In a finger drive, a gear is needed between the motor's pinion and the wheel on the lead screw. It turns freely on a fixed, hardened 1.5 mm steel pin.

All gears are module 0.3, 20 degrees. The pinion has 9 teeth with a profile shift of 0.3, at 3.58 mm from your axis; the wheel has 39 teeth without shift, at 8.01 mm. Measured from the housing's flange, the pinion's teeth lie from 0.5 to 4.1 mm and the wheel's from 2.8 to 5.8 mm. The gear room is 6.2 mm deep. Round the wheel's axis the flange carries a spigot 12.68 mm in diameter and 0.8 mm high, which your part must pass.

Tooth force is 6.7 N at each mesh, at up to 10,800 rpm (on freshly charged cells, 8.4 V) for about a second at a time. Greased; 800 a year.

Two neighbours in different planes set the length. The gear is 6 mm long over all, with 0.1 mm free at each end, and its teeth run from 1.0 to 5.9 mm from the flange. That covers the wheel's full face and 3.1 mm of the pinion.

The teeth cannot start at the flange. Their tips reach to 5.5 mm from the wheel's axis, and the spigot's radius is 6.34 mm. So the first 0.9 mm is a plain 3 mm hub, which passes the spigot by about 0.17 mm.

Fourteen teeth with a shift of 0.2 suit both centre distances. Phosphor bronze runs directly on the steel pin, which saves a separate bush. Two tooth forces make at most 13.4 N on 1.5 x 6 mm, or 1.5 MPa. The bore has 0.05 mm of play. Bore and hubs are turned in one chucking, and the teeth are hobbed on the reamed bore so that they run true.

The part in build123d (millimetres):

```python
"""Idler. Long enough to mesh with both the pinion and the wheel, which lie in different planes.
z = 0 is the end of the longer hub, 0.1 mm from the housing's flange; z points away from the flange."""

import math
from build123d import *

SMALL_PIN_D = 1.5
RUN = 0.1
MODULE = 0.3
IDLER = (14, 0.2)
BACKLASH = 0.02
IDLER_HUB = (3, 0.9, 0.2)
COVER_ROOM = 6.2
IDLER_L = COVER_ROOM - 2 * RUN


def prism(sketch, plane, start, end):
    """A sketch on a plane, drawn out between two heights along the plane's normal."""
    return Solid.extrude((plane.offset(start) * sketch).face(), plane.z_dir * (end - start))


def rod(d, at, way, length):
    return Solid.make_cylinder(d / 2, length, Plane(at, z_dir=way))


def tip_diameter(gear):
    return MODULE * (gear[0] + 2 + 2 * gear[1])


def teeth(gear):
    """An involute spur gear's outline, with a tooth on +x."""
    (count, shift), tip, cut = gear, tip_diameter(gear) / 2, math.radians(20)
    pitch, base, root = MODULE * count / 2, MODULE * count / 2 * math.cos(cut), tip - 2.25 * MODULE
    involute = lambda r: math.tan(math.acos(min(base / r, 1))) - math.acos(min(base / r, 1))
    half_angle = lambda r: (MODULE * (math.pi / 2 + 2 * shift * math.tan(cut)) - BACKLASH) / (2 * pitch) + involute(pitch) - involute(r)
    radii = [root + 2.25 * MODULE * k / 4 for k in range(5)]
    flank = lambda k, side: [(r * math.cos(a), r * math.sin(a)) for r in radii for a in [2 * math.pi * k / count + side * half_angle(r)]]
    with BuildSketch() as sketch:
        with BuildLine():
            for k in range(count):
                Spline(flank(k, -1))
                Line(flank(k, -1)[-1], flank(k, 1)[-1])
                Spline(flank(k, 1))
                Line(flank(k, 1)[0], flank(k + 1, -1)[0])
        make_face()
    return sketch.sketch


d, before, behind = IDLER_HUB
with BuildPart() as part:
    add(rod(d, (0, 0, 0), (0, 0, 1), IDLER_L))
    add(prism(teeth(IDLER), Plane.XY, before, IDLER_L - behind))
    add(rod(SMALL_PIN_D + 0.05, (0, 0, 0), (0, 0, 1), IDLER_L), mode=Mode.SUBTRACT)

result = part.part
```
